We need 3,600 pins a year for the folding arms of a spraying drone, twelve to an aircraft. Each pin crosses a metal root with 5 mm reamed bores, 40 mm over its outer faces. In half of the places an arm's lug 21.6 mm wide swings on the pin, in a 22 mm fork; in the others it is a latch link 10 mm wide, in a 10.4 mm slot. The arm's pin is loaded hardest, with about 1,500 N across it at full throttle. Movement is slow, by hand, a few times a day. Rain and farm chemicals reach the pin. It must not work its way out in flight, yet a mechanic should be able to draw it out in the field.

One pin serves both places, because the root is 40 mm wide at each. It is turned from 303 stainless bar, which machines easily, and passivated against the chemicals.

The shank is 4.96 mm, so it turns and draws freely in a 5 mm bore with little slack. It is cut at two planes, one each side of the lug: 1,500 / (2 × 19.3) = 39 MPa, well within the steel's strength. The fork's gaps are small, so there is little bending.

An 8 mm head, 2 mm thick, stops the pin at one side. At the other, a groove 4 mm in diameter and 0.75 mm wide takes a standard 0.7 mm E-clip, which comes off with simple tools. The groove starts 40.2 mm from the head and, with the clip's own 0.05 mm of slack in it, leaves 0.25 mm of end play. The far end has a 0.5 mm chamfer to find the bores.

The model, in OpenSCAD:

```openscad
// Hinge pin.

$fn = 96;

HINGE_W = 40;
PIN_D = 5;
PIN_PLAY = 0.04;
SIDE_PLAY = 0.2;
CLIP_GROOVE_D = 4;
CLIP_T = 0.7;

module pin_profile(grip) {
    r = (PIN_D - PIN_PLAY) / 2;
    groove = grip + SIDE_PLAY;
    end = grip + 2.6;

    polygon([
        [0, -2], [3.5, -2], [4, -1.5], [4, 0], [r, 0],
        [r, groove], [CLIP_GROOVE_D / 2, groove],
        [CLIP_GROOVE_D / 2, groove + CLIP_T + 0.05], [r, groove + CLIP_T + 0.05],
        [r, end - 0.5], [r - 0.5, end], [0, end]
    ]);
}

rotate_extrude() pin_profile(HINGE_W);
```
